This is the upper half of the fan case in a robot vacuum. The dust bin sits on it and lifts out.

Datum: the fan's axis, y to the rear, heights from the floor.

- The lower half meets it at z = 38. Its spiral wall runs from 31 to 40 mm away from the axis, anticlockwise from above, into a duct that ends at y = 55.
- The lower half has 2.2 mm locating holes at (-32.2, -9.3) and (38.8, 22.5).
- Posts for 2.6 mm screws stand below at (-23.5, -26), (37.2, -16.7), (-32.2, 11.7) and (35.7, 41.4).
- The impeller is 54 mm across, tops out at z = 41.1 and turns at 10,000 rpm.
- Air enters from above through the bin's 34 mm outlet, whose underside is at z = 45. A foam ring, 35 mm inside and 42 outside, seals the joint.
- With the bin out, no opening may pass an 8 mm finger.
- 200,000 a year.

Air must turn into the impeller with little leakage, so the cover runs close over the blades: its inner face is at z = 41.6, 0.5 mm above them. It is moulded in ABS with 1.4 mm walls, which puts the outer face at 43 and leaves 2 mm for the foam ring under the bin.

The intake is 32 mm wide. A collar 34.6 mm across and 1.2 mm high centres the foam ring.

The finger guard is moulded in the same shot: seven curved spokes, a 7 mm hub and a ring of 19 to 21 mm. The gaps are 6 mm inside the ring and 5.5 mm outside it, measured along the radius.

Two tapered 2 mm pins drop into the lower half's holes and line up the spiral walls. Four lugs with 2.9 mm holes let the screws pass, so the same screws clamp both halves to the posts. The mould parts at z = 38 and needs no slide.

The model, in CadQuery:

```python
"""Fan cover."""

import math
import cadquery as cq

THIN = 1.4
DRAFT = 1
ROOT_R = 0.5
CLEAR_D = 2.9
PIN_D = 2
FAN_SPLIT = 38
FAN_TOP = 43
INTAKE_D = 32
DUCT_END = 55
SCROLL_R, SCROLL_STEPS, DUCT_LEAN, DUCT_SIDE, TONGUE_ANGLE = 31, (2.5, 3.5), 12, -12, 80
FAN_SCREWS = [(-23.5, -26, 45), (37.2, -16.7, 150), (-32.2, 11.7, 340), (35.7, 41.4, 192)]  # from the fan's axis
FAN_DOWELS = [(-32.2, -9.3, 15), (38.8, 22.5, 192)]
GUARD_SPOKES = 7


def polar(r, angle, centre=(0, 0)):
    return centre[0] + r * math.cos(math.radians(angle)), centre[1] + r * math.sin(math.radians(angle))


def lean(height, angle=DRAFT):
    return height * math.tan(math.radians(angle))


def level(z):
    return cq.Workplane("XY", origin=(0, 0, z))


def ear(d, reach):
    """Round-ended lug, reaching from its screw to the wall."""
    return (
        cq.Workplane("XY")
        .moveTo(0, -d / 2)
        .lineTo(reach, -d / 2)
        .lineTo(reach, d / 2)
        .lineTo(0, d / 2)
        .threePointArc((-d / 2, 0), (0, -d / 2))
        .close()
        .extrude(THIN)
    )


def blade(r0, r1, sweep, width, start, end):
    """Curved blade from r0 to r1 that trails by sweep degrees."""
    path = [cq.Vector(r0, 0), cq.Vector(*polar((r0 + r1) / 2, -0.6 * sweep)), cq.Vector(*polar(r1, -sweep))]
    centre = cq.Edge.makeThreePointArc(*path).arcCenter()
    a0, a1, a2 = [(q + (q - centre).normalized() * (width / 2)).toTuple()[:2] for q in path]
    b0, b1, b2 = [(q - (q - centre).normalized() * (width / 2)).toTuple()[:2] for q in path]
    return (
        level(start)
        .moveTo(*a0)
        .threePointArc(a1, a2)
        .tangentArcPoint(b2, relative=False)
        .threePointArc(b1, b0)
        .tangentArcPoint(a0, relative=False)
        .close()
        .extrude(end - start)
    )


def scroll_plan():
    """A spiral of three arcs that opens anticlockwise into the duct."""
    a, b = SCROLL_STEPS
    tongue, mouth = polar(SCROLL_R, TONGUE_ANGLE), polar(SCROLL_R + a + b, DUCT_LEAN, (a, b))
    far = DUCT_END + 5
    outline = (
        level(FAN_SPLIT)
        .moveTo(*tongue)
        .threePointArc(polar(SCROLL_R, (TONGUE_ANGLE + 180) / 2), (-SCROLL_R, 0))
        .threePointArc(polar(SCROLL_R + a, 225, (a, 0)), (a, -SCROLL_R - a))
        .threePointArc(polar(SCROLL_R + a + b, 270 + (90 + DUCT_LEAN) / 2, (a, b)), mouth)
        .lineTo(mouth[0] - lean(far - mouth[1], DUCT_LEAN), far)
        .lineTo(DUCT_SIDE, far)
        .close()
    )
    corner = outline.vertices(cq.selectors.NearestToPointSelector((*tongue, FAN_SPLIT)))
    return outline.val().fillet2D(0.8, corner.vals())


inner = FAN_TOP - THIN
plan = scroll_plan()

# The scroll, from the split to its outer face, with its screw lugs
cover = level(FAN_SPLIT).newObject([plan]).toPending().extrude(FAN_TOP - FAN_SPLIT, taper=DRAFT)
for spots, lug in ((FAN_SCREWS, ear(6.4, 4.4)), (FAN_DOWELS, ear(4.4, 3.2))):
    for x, y, angle in spots:
        cover = cover.union(lug.rotate((0, 0, 0), (0, 0, 1), angle).translate((x, y, FAN_SPLIT)))

cavity = (
    level(FAN_SPLIT)
    .newObject([plan])
    .toPending()
    .offset2D(-THIN)
    .extrude(inner - FAN_SPLIT, taper=DRAFT)
    .faces(">Z")
    .edges()
    .fillet(ROOT_R)
)
cover = cover.cut(cavity)

duct_mouth = (
    cq.Workplane("YZ")
    .polyline([
        (DUCT_END, FAN_TOP),
        (DUCT_END + lean(FAN_TOP - FAN_SPLIT), FAN_SPLIT),
        (DUCT_END + 20, FAN_SPLIT),
        (DUCT_END + 20, FAN_TOP),
    ])
    .close()
    .extrude(40, both=True)
)
cover = cover.cut(duct_mouth)

screw_holes = level(FAN_SPLIT).pushPoints([s[:2] for s in FAN_SCREWS]).circle(CLEAR_D / 2).extrude(THIN)
cover = cover.cut(screw_holes)

for x, y, _ in FAN_DOWELS:
    pin = cq.Solid.makeCone(
        PIN_D / 2, PIN_D / 2 - lean(THIN, 3), THIN, cq.Vector(x, y, FAN_SPLIT), cq.Vector(0, 0, -1)
    )
    cover = cover.union(cq.Workplane(obj=pin))

cover = cover.union(level(FAN_TOP).circle((INTAKE_D + 2.6) / 2).extrude(1.2))
cover = cover.cut(level(inner).circle(INTAKE_D / 2).extrude(THIN + 1.2))

# Finger guard
spoke = blade(2.6, INTAKE_D / 2 + 0.3, 40, 1.1, inner, FAN_TOP)
guard = level(inner).circle(7 / 2).extrude(THIN)
for i in range(GUARD_SPOKES):
    guard = guard.union(spoke.rotate((0, 0, 0), (0, 0, 1), i * 360 / GUARD_SPOKES))
guard = guard.union(level(inner).circle(21 / 2).circle(19 / 2).extrude(THIN))

result = cover.union(guard)
```
